We need the upper shell of a carrying case for an 8.1 kg pump kit. Datum: the hinge axis at mid-width, in the rim plane.

- Base knuckles, 6.5 mm in radius, stand within 24 mm of mid-width and from 212 to 230 mm each side. A 9 mm rod enters from each end and stops at 179.5 mm.
- The lid stops at 140° against a land on the base. The land lies 70° below the rim plane, through the hinge axis, down to 22 mm.
- Two latches, 62 mm wide, clip onto 7 mm bars 182 mm each side, 392 mm ahead and 4 mm above the rim. Their clips are 14 mm wide, at the latch's ends. Each latch pulls 100 N in a jolt.
- The pump's hose barb rises 69.5 mm above the rim.
- The base's bead, 6.5 x 1.2 mm, follows a 528 x 369 mm rounded rectangle centred 200 mm ahead. A second bead, 3 x 0.6 mm, runs 6.2 mm outside the handle's opening, which is 147 mm wide at 384 mm ahead and 106 mm wide at 347 mm.
- Half the handle, 203 x 17 mm, reaches 401 mm ahead and takes 150 N.
- Height at most 110 mm; 0 to 50 °C, soap splashes; 3,000 yearly.

A large, light shell with a handle and hinge in one piece suits blow moulding in HDPE, with two 2.2 mm skins and air between. At 85 mm high with a 10 mm double floor it leaves 5.5 mm over the barb.

Two long knuckles fill the spaces between the base's. They keep 0.8 mm from the middle one, which locates the lid, and 2 mm from the outer ones, because a blown part's shrinkage varies over that length. Their 9.3 mm holes turn freely on the 9 mm rods, which reach 30 mm into them.

The latch bars are moulded across 64 mm recesses. Each clip puts 50 N about 8 mm from the recess wall: 400 N mm over 33 mm³ is 12 MPa, even though the bar is hollow. That is about half of yield at 20 °C, but four fifths of the 15 MPa or so that HDPE keeps at 50 °C.

Behind the hinge a steep land meets the base's at 140°. The rim's two grooves are 0.8 mm wider and 0.2 mm deeper than their beads, so the rims close fully. The half grip is free over about 155 mm, with a section modulus of about 450 mm³. At 150 N it would see 150 x 155 / 4 / 450 = 13 MPa if its ends could turn, and sees about half of that with the shell holding them: under yield at 50 °C too.

CAD program (build123d, mm):

```python
"""Case lid, drawn upside down: the rim is on z = 0, the outside downward and the front toward -y. The hinge axis is at y = 194, z = 0."""

import math
from functools import cache
from build123d import *

CASE_W, CASE_D, CORNER_R, EDGE_R, RIM_R = 545, 404, 50, 22, 4
BASE_H, LID_H = 110, 85
SKIN, FLOOR = 2.2, 10  # blown wall, and both skins of a floor with the air between
FRONT, REAR = -CASE_D / 2, CASE_D / 2
WELL_W, WELL_D, WELL_Y, WELL_R, WELL_EDGE_R = 513, 354, -6, 36, 14
OUTER_DRAFT, WELL_DRAFT = 2, 7
NOTCH, BULGE = (160, 49, 61), (172, 42, 57)  # round the handle, outside and inside: width, depth, flank angle
GRIP_W, GRIP_D, GRIP_H, GRIP_OUT = 203, 17, 18, 5
STEP_H, STEP_X, STEP_Y = 19, 207, 135
DIMPLE_D, DIMPLE_PITCH = 22, (400, 254)  # in the corners of the lid's floor
TONGUE_OUT, TONGUE_W, TONGUE_H, TONGUE_END, CASE_PLAY = 7.7, 6.5, 1.2, 150, 0.8
BEAD_OUT, BEAD_W, BEAD_H = 6.2, 3, 0.6  # round the handle's opening
KNUCKLE_R, KNUCKLES, END_PLAY = 6.5, (24, 212, 230), 2  # the middle knuckle locates the lid; the outer ones leave room for shrinkage
HINGE_Y, LID_OPEN, LAND_DOWN = REAR - 8, 140, 22
ROD_L = 50
ROD_HOLES = (8.9, 9.3)
HEEL_X, HEEL_W, HEEL_D, HEEL_FLANK, HEEL_DRAFT = 150, 40, 32, 35, 1  # two heels carry the floor back to y = 196, behind the empty, open case's centre of mass
BLOW_HOLE, BLOW_AT = 8, (0, REAR, -LAND_DOWN)
LATCH_X = 182
LATCH_W = 62
RECESS_W, RECESS_D = LATCH_W + 2, 10
CATCH_W, CATCH_TOP, CATCH_END, CATCH_RAMP, CATCH_STEP = 26, 17, 36, 45, ((0, -27), (2, -23), (2, -18.5), (0, -13))
PIVOT_D = 7
PIVOT_Y = FRONT + 3.7
PIVOT_DOWN = 4
FOOT_X = 63
DOWN = (Align.CENTER, Align.CENTER, Align.MAX)
CUT = Mode.SUBTRACT


def slope(angle):
    return math.tan(math.radians(angle))


def polar(r, angle):
    return (r * math.cos(math.radians(angle)), r * math.sin(math.radians(angle)))


RODS = [Plane((s * (KNUCKLES[2] - 0.5), HINGE_Y, 0), z_dir=(s, 0, 0)) for s in (1, -1)]  # under their heads, in a shell's coordinates


def rounded(corners):
    """A face through corners (x, y, radius), counter-clockwise."""
    with BuildSketch() as s:
        Polygon(*[c[:2] for c in corners], align=None)
        for x, y, r in corners:
            fillet(s.vertices().sort_by_distance((x, y, 0))[0], r)
    return s.sketch


def grown(sketch, by):
    with BuildSketch() as s:
        add(sketch)
        if by:
            offset(amount=by)
    return s.sketch


def drafted(sketch, z0, z1, angle):
    """The sketch at z0, extruded to z1 and narrowing by the draft angle."""
    with BuildPart() as p:
        with BuildSketch(Plane.XY.offset(z0)):
            add(sketch)
        extrude(amount=z1 - z0)
        draft(p.faces().filter_by(Plane.XY, reverse=True), Plane.XY.offset(z0), angle if z1 > z0 else -angle)
    return p.part


def notched(w, d, r, notch_w, notch_d, angle):
    """A rounded rectangle with the handle's notch in its front edge."""
    half = [(notch_w / 2 - notch_d / slope(angle), notch_d - d / 2, 10), (notch_w / 2, -d / 2, 28), (w / 2, -d / 2, r), (w / 2, d / 2, r)]
    return rounded(half + [(-x, y, r) for x, y, r in reversed(half)])


def tub(plan, top, depth, lean, edge_r):
    """A drafted solid under the plan, with a round lower edge."""
    with BuildPart() as p:
        add(drafted(plan, top, -depth, lean))
        fillet(p.edges().group_by(Axis.Z)[0], edge_r)
    return p.part


def lump(profile, x0, x1, t):
    """A profile (y, z) from x0 to x1, with round ends."""
    with BuildPart() as p:
        with BuildSketch(Plane.YZ.offset(x0 + t)):
            add(grown(profile, -t))
        extrude(amount=x1 - x0 - 2 * t)
        fillet(p.faces().filter_by(Axis.X).edges(), RIM_R - t)
    return p.part


def wall_step(length, t):
    """The scoops that leave two stiffening ledges in a wall that faces -y; they fade out at both ends."""
    lean, low = STEP_H * slope(WELL_DRAFT), -STEP_H - t / 5
    with BuildPart() as p:
        with BuildSketch(Plane.YZ), Locations((t, 0)):
            Polygon((-6, 3), (-6, low - STEP_H - 6), (-lean - 0.4, low - STEP_H + 2), (-lean, low - 2), (-0.4, low + 2), (0, 3), align=None)
        extrude(amount=length, both=True)
        with BuildSketch(), Locations((0, t - 4.5)):
            Trapezoid(length + 44, 11, 18)
        extrude(amount=3 * STEP_H, both=True, mode=Mode.INTERSECT)
    return p.part


def latch_recess(h, t, step):
    """step: (height, z) of the low step that its back wall has beside a catch."""
    wall = [(FRONT + RECESS_D + (2 - z) * slope(OUTER_DRAFT) - high, z, 6) for high, z in ((0, -h - 20), *step, (0, 20))]
    with BuildPart() as p:
        with BuildSketch(Plane.YZ):
            add(grown(rounded([(FRONT - 50, 20, 5), (FRONT - 50, -h - 20, 5), *wall]), t))
        extrude(amount=RECESS_W, both=True)
        with BuildSketch(Plane.XY.offset(2)), Locations((0, FRONT)):
            Rectangle(RECESS_W + 2 * t, 60)
        extrude(amount=-h - 2, taper=-OUTER_DRAFT, mode=Mode.INTERSECT)
        fillet([e for e in p.edges() if e.bounding_box().min.Y > FRONT and abs(e.center().X) > 1], 2.5 + t)
    return p.part


def tongue(z, height, width):
    """A bead on the base's rim, a groove in the lid's; it stops at the hinge, the handle and the latches."""
    gaps = [(0, TONGUE_END + 50, CASE_W + 20), (0, FRONT, GRIP_W + 6), (-LATCH_X, FRONT, RECESS_W + 16), (LATCH_X, FRONT, RECESS_W + 16)]
    with BuildSketch() as plan, Locations((0, WELL_Y)):
        for out, mode in ((TONGUE_OUT + width / 2, Mode.ADD), (TONGUE_OUT - width / 2, CUT)):
            RectangleRounded(WELL_W + 2 * out, WELL_D + 2 * out, WELL_R + out, mode=mode)
    with BuildPart() as p:
        add(drafted(plan.sketch, z, z + height, 62))
        for x, y, length in gaps:
            with BuildSketch(mode=Mode.PRIVATE) as gap, Locations((x, y)):
                Rectangle(length + TONGUE_W - width, 100 + TONGUE_W - width)
            add(drafted(gap.sketch, z, z + height, -70), mode=CUT)
    return p.part


def knuckles(lid, t):
    middle, long, end = KNUCKLES
    spans = [(-end, -long), (-middle, middle), (long, end)]
    if lid:
        spans = [(END_PLAY - long, -middle - CASE_PLAY), (middle + CASE_PLAY, long - END_PLAY)]
    with BuildSketch() as profile:
        SlotCenterPoint((HINGE_Y, -10), (HINGE_Y, 0), 2 * KNUCKLE_R)
    return [lump(profile.sketch, *span, t) for span in spans]


def hinge_relief(t):
    """Room for the other shell's knuckles. The steep lands of the two shells meet when the lid is open."""
    clear, fall = KNUCKLE_R + CASE_PLAY, 48
    top = -clear / math.sin(math.radians(fall)) - 5 / slope(fall)
    crease = polar(clear / math.sin(math.radians(LID_OPEN / 2 - fall)), -LID_OPEN / 2)
    foot = (LAND_DOWN / slope(LID_OPEN / 2), -LAND_DOWN)
    with BuildPart() as p:
        with BuildSketch(Plane.YZ), Locations((HINGE_Y, 0)):
            add(grown(rounded([(top, 5, 0.5), (*crease, 3), (*foot, 0.5), (70, -LAND_DOWN, 0.5), (70, 5, 0.5)]), t))
        extrude(amount=CASE_W, both=True)
    return p.part


def catch(t):
    """Its top is a ramp that swings a hanging latch aside; below is a lip for the latch's nose."""
    back, low = FRONT + RECESS_D + 8, -CATCH_END
    profile = rounded([(back, -5, 4.2), (FRONT + (CATCH_TOP - 5) / slope(CATCH_RAMP), -5, 4.2), (FRONT, -CATCH_TOP, 4.2),
                       (FRONT + 0.5, low - 3, 4.2), (back, low + 7, 4.2)])
    return lump(profile, -CATCH_W / 2, CATCH_W / 2, t)


def heel(t):
    root = HEEL_W / 2 + HEEL_D / slope(HEEL_FLANK)
    half = [(root, REAR - 2 * HEEL_D, 9), (root, REAR - HEEL_D, 9), (HEEL_W / 2, REAR, 15)]
    return tub(grown(rounded(half + [(-x, y, r) for x, y, r in reversed(half)]), -t), -t - 2, BASE_H - t, HEEL_DRAFT, 5 - t)


def handle_bead(z, height, width):
    """The rim's bead, or groove, round the handle's opening."""
    notch_w, notch_d, angle = NOTCH
    low = GRIP_D - GRIP_OUT
    half = [(notch_w / 2 - y / slope(angle), FRONT + y, r) for y, r in ((low, 2), (notch_d, 10))]
    opening = rounded(half + [(-x, y, r) for x, y, r in reversed(half)])
    return drafted(grown(opening, BEAD_OUT + width / 2) - grown(opening, BEAD_OUT - width / 2), z, z + height, 45)


@cache
def shell_outside(lid, t=0):
    h = LID_H if lid else BASE_H
    with BuildSketch() as grip, Locations((0, FRONT - GRIP_OUT + GRIP_D / 2)):
        RectangleRounded(GRIP_W - 2 * t, GRIP_D - 2 * t, 7 - t)
    with BuildPart() as p:
        add(tub(grown(notched(CASE_W, CASE_D, CORNER_R, *NOTCH), -t), -t, h - t, OUTER_DRAFT, EDGE_R - t))
        add(tub(grip.sketch, -t, GRIP_H - t, OUTER_DRAFT, 5.5 - t))
        fillet(p.edges(Select.NEW), 2 + 1.1 * t)
        with Locations((-LATCH_X, 0), (LATCH_X, 0)):
            add(latch_recess(h, t, () if lid else CATCH_STEP), mode=CUT)
        fillet(p.edges(Select.NEW).filter_by_position(Axis.Z, -h, -5), RIM_R + 0.5 - t)
        fillet(p.faces().sort_by(Axis.Z)[-1].edges(), RIM_R - t)
        if not lid:
            with Locations((-LATCH_X, 0), (LATCH_X, 0)):
                add(catch(t))
            fillet(p.edges(Select.NEW), 2 + t)
            # grooves weld the two skins together under the pump's feet
            with BuildSketch(Plane.XY.offset(-h)), Locations((0, WELL_Y)), GridLocations(0, FOOT_X, 1, 3):
                SlotOverall(400 + 2.1 * t, 18 + 2.1 * t)
            extrude(amount=FLOOR - 2 * SKIN + 1.5 + t, taper=25, mode=CUT)
            fillet(p.faces().sort_by(Axis.Z)[0].inner_wires().edges(), 5 - t)
            with Locations((-HEEL_X, 0), (HEEL_X, 0)):
                add(heel(t))
    return p.part


@cache
def shell_form(lid, t=0):
    depth = (LID_H if lid else BASE_H) - FLOOR
    short = STEP_X - GRIP_W / 2 - 8
    walls = [(0, WELL_D / 2, 0, 2 * STEP_X)]
    for s in (-1, 1):
        walls += [(s * WELL_W / 2, 0, -90 * s, 2 * STEP_Y), (s * (STEP_X - short / 2), -WELL_D / 2, 180, short)]
    with BuildPart() as p:
        add(shell_outside(lid, t))
        add(hinge_relief(t), mode=CUT)
        add(knuckles(lid, t))
        fillet(p.edges(Select.NEW), 1 + 1.05 * t)
        with Locations((0, WELL_Y)):
            add(tub(grown(notched(WELL_W, WELL_D, WELL_R, *BULGE), t + 0.2), 0, depth + t, WELL_DRAFT, WELL_EDGE_R + t), mode=CUT)
        fillet(p.faces().filter_by(Plane.XY).sort_by(Axis.Z)[-1].inner_wires().sort_by(SortBy.LENGTH)[-1].edges(), 3.5 - 0.9 * t)
        add([Pos(x, y + WELL_Y) * Rot(0, 0, turn) * wall_step(length, t) for x, y, turn, length in walls], mode=CUT)
        if lid:
            add([tongue(-t, -TONGUE_H - 0.2 + t / 10, TONGUE_W + 0.8), handle_bead(-t, -BEAD_H - 0.2, BEAD_W + 0.8)], mode=CUT)
            with Locations(*[(x, PIVOT_Y, -PIVOT_DOWN) for x in (-LATCH_X, LATCH_X)]):
                Cylinder(PIVOT_D / 2 - t, RECESS_W + 12, rotation=(0, 90, 0))
            fillet(p.edges(Select.NEW), 0.8 + t)
            with Locations((0, WELL_Y, -depth - t)), GridLocations(*DIMPLE_PITCH, 2, 2):
                Cone(DIMPLE_D / 2 - 1, DIMPLE_D / 2, 0.6, align=DOWN, mode=CUT)
        else:
            add([tongue(-t, TONGUE_H, TONGUE_W - t / 8), handle_bead(-t, BEAD_H, BEAD_W)])
            if t:  # round the welds
                fillet(p.faces().filter_by(Plane.XY).sort_by_distance((0, FOOT_X / 2, -depth))[0].inner_wires().edges(), 1.2)
    return p.part


lid = True

with BuildPart() as p:
    add(shell_form(lid))
    add(shell_form(lid, SKIN), mode=CUT)
    with Locations(*RODS):  # the drill sizes the hollow of the knuckles, so that their skin wraps the rod over its whole length
        Cylinder(ROD_HOLES[lid] / 2, 2 * (ROD_L + 2), mode=CUT)
    with Locations(BLOW_AT):
        Cylinder(BLOW_HOLE / 2, 12, rotation=(90, 0, 0), mode=CUT)

result = p.part
```
